It holds a small loudspeaker in a camera's body and leads its sound to holes in the housing. Dimensions in mm from the speaker's axis: y up, z towards the housing, z 0 at the plane that the speaker's gasket rests on.

- Speaker: Ø28, rim 1.1 thick with its front at z −1.3, 5 deep; a Ø28 foam ring seals its rim.
- Clamping cap: enters round the speaker with Ø27.9; its ears rest at z −4 and take 2 mm screws at x ±18.3.
- Housing: inner radius 43.7 at y 0 and 43.2 at y 14, about a vertical axis at z −36. Its 37 sound holes of Ø2.2 lie within 12 of the speaker's axis, and it is lowered over the part from above.
- Floor: top at y −23.4, 1.6 thick, with a 10.2×1.8 slot centred at z 0.8. 2 mm screws come up at x ±15, z −2.6, and enter 4.4.
- Sound from the front mustn't leak back into the body, where it would reach the speaker's rear.
- 100,000 a year, dry rooms.

Front and rear sound must stay apart, so the part is a plate with a short duct. The duct is about 27.5 mm across at its end, with a bore of 24.4 mm at the plate. Its end follows the housing's 2° taper, 1 mm short of it, and closes on a soft foam ring. A bare end cut to a cylinder, 0.3 mm inside the housing's narrowest radius over its height, would leave gaps of 0.3 to 1.3 mm: about 0.8 mm on average round an 82 mm edge, or 65 mm², against 141 mm² of sound holes. The foam is asked of the housing's designer: a ring 1.5 mm thick, Ø24.5 inside and Ø32 outside, stuck in the housing round the holes. It ends squeezed by a third. Until the housing is 9 mm above its seat, it comes down 0.55 mm off centre, nearer to the duct, to clear a part on its far side. The foam then overlaps the duct's end by up to 0.7 mm, so the duct's edges are rounded by 0.5 mm to help it ride over them. The leak that then remains is to be tested, and so is whether the foam stays in place as the housing is lowered.

Behind the plate a collar 2.9 mm deep, bored to 28.2 mm, centres gasket, speaker and cap. Bosses at x ±18.3 stop the cap's ears at z −4, which sets the gasket's squeeze whatever the screws' torque.

It is moulded in ABS with a 1.6 mm plate. Duct and collar draw along the speaker's axis. Only the two foot screws' holes lie across it, and one slide forms both. The foot bosses are 7.5 mm high and joined to the plate, and a tab in the floor's slot locates the foot while the screws go in.

The model, in FreeCAD:

```python
"""Speaker baffle."""

import math
import FreeCAD as App
import Part
from FreeCAD import Vector

WALL = 1.6
DRAFT, PIN_DRAFT = 1, 0.7
PLAY = 0.1  # a side, between located mouldings
LEAD_IN = 0.3
TILT_Z = 92.5
PILOT_D = 1.6
BOSS_D = 4.4
BEARING_Z = 15
FLOOR_TOP = BEARING_Z + WALL
TAB_W = 10
DOME_R = 43.5
SHELL_WALL = 1.7
TAPER = 2
INSIDE_R = DOME_R - SHELL_WALL
FOOT_BOSS_H = 7.5
SPEAKER_D = 28
SPEAKER_X = 36
SPEAKER_Z = 40
BAFFLE_W = 41
BAFFLE_FOOT = 15
CAP_PITCH = 36.6
CAP_EAR = 4
DUCT_GAP = 1  # closed by a foam ring 1.5 thick, stuck in the shell
SLOPE = math.tan(math.radians(DRAFT))
PIN_SLOPE = math.tan(math.radians(PIN_DRAFT))


def side_r(dome, z):
    """Radius at height z of the tapered side that runs into a dome of that radius."""
    return dome / math.cos(math.radians(TAPER)) + (TILT_Z - z) * math.tan(math.radians(TAPER))


def post(d, tip, root):
    """A boss or a core pin on the z axis: d across at its tip, drafted toward its root."""
    height = abs(root - tip)
    radii = (d / 2, d / 2 + height * PIN_SLOPE)
    if tip > root:
        radii = radii[::-1]
    return Part.makeCone(radii[0], radii[1], height, Vector(0, 0, min(tip, root)))


def lead_in(d, mouth):
    """The chamfer at the mouth of a hole that runs up from there."""
    return Part.makeCone(d / 2 + LEAD_IN, d / 2, LEAD_IN, Vector(0, 0, mouth))


def seat(d, mouth, end):
    bore = Part.makeCylinder(d / 2, end - mouth, Vector(0, 0, mouth))
    return bore.fuse(lead_in(d, mouth))


def pilot(mouth, end, d=PILOT_D):
    """A drafted hole for a tapping screw: d across, 3 mm in."""
    pin = post(d - 2 * (abs(end - mouth) - 3) * PIN_SLOPE, end, mouth)
    return pin.fuse(lead_in(d, mouth))


def foot_outline(center, reach):
    """A screw boss tied to the wall that lies reach above its center."""
    r = BOSS_D / 2
    end = r + reach * SLOPE
    left, right = center + Vector(-r, 0, 0), center + Vector(r, 0, 0)
    nose = Part.Arc(left, center + Vector(0, 0, -r), right).toShape()
    sides = Part.makePolygon([right, center + Vector(end, 0, reach), center + Vector(-end, 0, reach), left])
    return Part.Face(Part.Wire([nose] + sides.Edges))


BAFFLE_FOOT_Z = -2.6
CAP_SCREWS = [Vector(side * CAP_PITCH / 2, 0, 0) for side in (-1, 1)]


def make_speaker_baffle():
    r, sole = SPEAKER_D / 2, FLOOR_TOP - SPEAKER_Z
    half = [
        (TAB_W / 2, sole - (WALL - 0.2)),
        (TAB_W / 2, sole),
        (BAFFLE_W / 2, sole),
        (BAFFLE_W / 2, 5),
        (8, r + 3),
    ]
    outline = [Vector(x, y, 0) for x, y in half + [(-x, y) for x, y in reversed(half)]]
    plate = Part.Face(Part.makePolygon(outline + outline[:1])).extrude(Vector(0, 0, WALL))

    # the duct's end follows the shell's taper
    radii = [side_r(INSIDE_R, SPEAKER_Z + y) - DUCT_GAP for y in (r, -r)]
    shell = Part.makeCone(radii[0], radii[1], 2 * r, Vector(0, r, -SPEAKER_X), Vector(0, -1, 0))
    duct = post(SPEAKER_D - 0.6, 9, 0).common(shell)

    baffle = plate.multiFuse([duct, post(SPEAKER_D + 2.8, -2.9, 0)]).removeSplitter()
    baffle = baffle.cut(seat(SPEAKER_D + 2 * PLAY, -2.9, 0))
    baffle = baffle.cut(post(SPEAKER_D - 3.6, 0, 9)).removeSplitter()
    duct_end = max(baffle.Faces, key=lambda f: f.CenterOfMass.z)
    baffle = baffle.makeFillet(0.5, duct_end.Edges)  # the foam rides over the duct's edges as the shell is lowered

    bosses = [post(BOSS_D - 0.2, -CAP_EAR, 0).translated(p) for p in CAP_SCREWS]
    holes = [pilot(-CAP_EAR, WALL).translated(p) for p in CAP_SCREWS]
    for side in (-1, 1):
        foot = Vector(side * BAFFLE_FOOT, sole, BAFFLE_FOOT_Z)
        bosses.append(foot_outline(foot, -BAFFLE_FOOT_Z).extrude(Vector(0, FOOT_BOSS_H, 0)))
        hole = pilot(0, FOOT_BOSS_H - 1.3).rotated(Vector(0, 0, 0), Vector(1, 0, 0), -90)
        holes.append(hole.translated(foot))
    baffle = baffle.multiFuse(bosses).removeSplitter()
    for hole in holes:
        baffle = baffle.cut(hole)
    return baffle.removeSplitter()


result = make_speaker_baffle()
Part.show(result)
```
